- Base of the post that keeps the mains cable off the ground behind a tracked machine.
- The post is a steel tube, 42.4 mm outside with a 4 mm wall, welded upright on this part. It bends rearward and carries about 10 kg of electrical gear 305 mm behind its foot.
- The post's other end is welded on a plate, with a 12 mm hole into the tube.
- Below is a 25 mm steel deck with two tapped M10 holes, 50 mm to each side of the tube's axis. The deck ends 45 mm behind that axis and 80 mm to each side.
- If the cable snags, it pulls with 1 kN, 285 mm above the deck.
- The post must come off for transport damage and repair.
- 120 a year.

A snagged cable pulling rearward tips the post with 285 Nm, and the hanging gear adds 30. Both bolts stand on the tube's own line, so the plate has to pry on its rear edge. That edge is 35 mm away: 315 / 0.035 = 9 kN, or 4.5 kN a bolt, which is easy for M10.

The plate is 140 × 70 mm and stays inside the deck's edges. At 12 mm thick it bends most between the tube and the bolts: 4.5 kN, 29 mm from the tube's wall, gives about 77 MPa over the 70 mm width. The tube itself sees about 80 MPa, so mild steel does for both.

It is a flat laser-cut blank with 12 mm corners. Two 11 mm holes take the bolts, and their heads keep nearly 20 mm from the tube, room for the weld and a socket. A 14 mm hole in the middle, with the one at the tube's other end, vents the tube.

CAD program (CadQuery, mm):

```python
"""Boom foot: the post's base. y runs rearward from the machine's slewing axis, and the tube's axis stands at BOOM_Y; the deck's top is at z = 0."""

import cadquery as cq

BOOM_Y = 755
BOOM_BOLTS = ((-50, BOOM_Y), (50, BOOM_Y))
THREADS = {3: (0.5, 3.4), 4: (0.7, 4.5), 5: (0.8, 5.5), 6: (1, 6.6), 8: (1.25, 9), 10: (1.5, 11), 12: (1.75, 13.5), 16: (2, 17.5), 20: (2.5, 22)}


def clear(d):
    return THREADS[d][1]


BOOM_FOOT_T = 12

foot = (
    cq.Workplane("XY")
    .center(0, BOOM_Y)
    .rect(140, 70)
    .extrude(BOOM_FOOT_T)
    .edges("|Z")
    .fillet(12)
)
foot = foot.cut(cq.Workplane("XY").pushPoints(BOOM_BOLTS).circle(clear(10) / 2).extrude(BOOM_FOOT_T))
foot = foot.cut(cq.Workplane("XY").center(0, BOOM_Y).circle(14 / 2).extrude(BOOM_FOOT_T))  # vent

result = foot
```
